A bench autosampler has three slides, which need 2,400 frames a year. From the mounting face (y) and the foot's underside (z), each frame holds two 6 mm rods at x ±13, y 70; between them an 8 mm screw, thrust 58 N, in an 8 x 3 mm bush at the foot and a 13 mm bearing on top; and a 28 mm motor at y 22.15, with M3 screws at x ±10.5, that shifts 4.5 mm towards the screw and 1 mm away. A 59 mm carriage travels 71 mm; M3 screws enter the back at x ±8, z 25 and 118, and the foot at x ±15, y 81; M4 screws pass the foot at x ±11, y 27 and 43; a side cover seats at x 18.2, y 22 and 44, z 85, and a Hall board at x 15.2, y 49, z 107 and 118.

The frame must keep two rods and a screw parallel, and carry motor, cover and sensor too. Aluminium 5052 sheet, 3.04 mm thick, is laser-cut and bent into a C, 40 mm wide and 140 mm long. That leaves 133.9 mm between the legs: 59 for the carriage, 71 for its travel and 3.9 spare.

The holes for rods and screw are drilled after bending, so that scatter in the bends can't shift one leg's holes against the other's. The rods are screwed to both legs and tie them against the 58 N thrust. The upper hole is 11 mm: the 8 mm screw passes, but the 13 mm bearing rests on its edge.

The motor's slots are 5.5 mm longer than wide, to allow both shifts. A tab bent from the back carries cover and Hall board; with it, the flat blank is about 87 mm wide. The sheet gives each M3 thread six turns (3.04 / 0.5), so these holes need no nuts.

The part in CadQuery (millimetres):

```python
"""Drive frame. The mounting face is y = 0 and the legs run toward -y, so the brief's y is negative here."""

import cadquery as cq

PLATE = 3.04
DRIVE_L, DRIVE_W, LEG, SCREW_Y, ROD_X, BELT = 140, 40, 88, -70, 13, 47.85
MOTOR_Y = SCREW_Y + BELT
MOTOR_HOLES, MOTOR_HOLE_D, MOTOR_BOSS_D = (-10.5, 10.5), 3.4, 12
SLACKEN, TIGHTEN = 4.5, 1  # the motor slides in to pass the belt over a flange, and out to tension it
RODS = [(-ROD_X, SCREW_Y), (ROD_X, SCREW_Y)]
CARRIAGE_HOLES = [(x, z) for x in (-11, 11) for z in (32, 48)]
BACK_HOLES = [(x, z) for x in (-8, 8) for z in (25, 118)]
TIP_HOLES = [(-15, -81), (15, -81)]
HOME_Y = -49
HOME_Z = 110
DIMPLES = [(-22, 85), (-44, 85)]
DIMPLE_H = 1.8
RADIAL_AT = 79
SENSOR_HOLES = [(8, 0), (-3, 0)]
RADIAL_R = 170
LIFT_R = 324
SHOE_HOLES = [(x, RADIAL_R + RADIAL_AT + z - LIFT_R) for x, z in CARRIAGE_HOLES]


def block(xs, ys, zs):
    return cq.Workplane("XY", origin=(xs[0], ys[0], zs[0])).box(
        xs[1] - xs[0], ys[1] - ys[0], zs[1] - zs[0], centered=False
    )


def motor_seat(y, z0, z1):
    run, mid = SLACKEN + TIGHTEN, y + (TIGHTEN - SLACKEN) / 2
    plane = cq.Workplane("XY", origin=(0, mid, z0))
    seat = plane.slot2D(run + MOTOR_BOSS_D, MOTOR_BOSS_D, 90).extrude(z1 - z0)
    screws = (
        plane.pushPoints([(x, 0) for x in MOTOR_HOLES])
        .slot2D(run + MOTOR_HOLE_D, MOTOR_HOLE_D, 90)
        .extrude(z1 - z0)
    )
    return seat.union(screws)


edge, tab = DRIVE_W / 2, DRIVE_W / 2 - DIMPLE_H
z = DIMPLES[0][1]

HOME_SENSOR = cq.Plane(origin=(tab - PLATE, HOME_Y, HOME_Z), xDir=(0, 0, 1), normal=(-1, 0, 0))

# sheet with square bends of inner radius PLATE
frame = (
    block((-edge, edge), (-LEG, 0), (0, DRIVE_L))
    .edges("|X and >Y")
    .fillet(2 * PLATE)
    .cut(
        block((-edge, edge), (-LEG, -PLATE), (PLATE, DRIVE_L - PLATE))
        .edges("|X and >Y")
        .fillet(PLATE)
    )
    .cut(block((10, edge), (-PLATE, 0), (z - 11.5, z + 11.5)))
)

# tab for the cover
cover_tab = (
    block((9, tab), (HOME_Y - 5, 0), (z - 8, z + 8))
    .edges("|Z and >X and >Y")
    .fillet(2 * PLATE)
    .cut(
        block((9, tab - PLATE), (HOME_Y - 5, -PLATE), (z - 8, z + 8))
        .edges("|Z and >X and >Y")
        .fillet(PLATE)
    )
)
# and for the home sensor
sensor_tab = block((tab - PLATE, tab), (HOME_Y - 5, HOME_Y + 5), (z, HOME_Z + 13))
frame = frame.union(cover_tab).union(sensor_tab)

frame = (
    frame.cut(cq.Workplane(HOME_SENSOR).pushPoints(SENSOR_HOLES).circle(3 / 2).extrude(-PLATE))
    .cut(cq.Workplane("YZ", origin=(10, 0, 0)).pushPoints(DIMPLES).circle(3 / 2).extrude(edge - 10))
    .cut(cq.Workplane("XZ").pushPoints(BACK_HOLES).circle(3 / 2).extrude(PLATE))
    .cut(cq.Workplane("XY").center(0, SCREW_Y).circle(8 / 2).extrude(PLATE))
    .cut(cq.Workplane("XY").pushPoints(SHOE_HOLES).circle(4.3 / 2).extrude(PLATE))
    .cut(cq.Workplane("XY").pushPoints(TIP_HOLES).circle(3 / 2).extrude(PLATE))
)

# seen from below, y runs the other way
frame = (
    frame.faces("<Z")
    .workplane(origin=(0, 0, 0))
    .pushPoints([(x, -y) for x, y in RODS])
    .cskHole(2 * 1.7, 2 * 3.36, 90, PLATE)
)

top = cq.Workplane("XY", origin=(0, 0, DRIVE_L))
frame = (
    frame.cut(top.pushPoints(RODS).circle(3.4 / 2).extrude(-PLATE))
    .cut(top.pushPoints([(0, SCREW_Y)]).circle(11 / 2).extrude(-PLATE))
    .cut(motor_seat(MOTOR_Y, DRIVE_L - PLATE, DRIVE_L))
)

result = frame
```
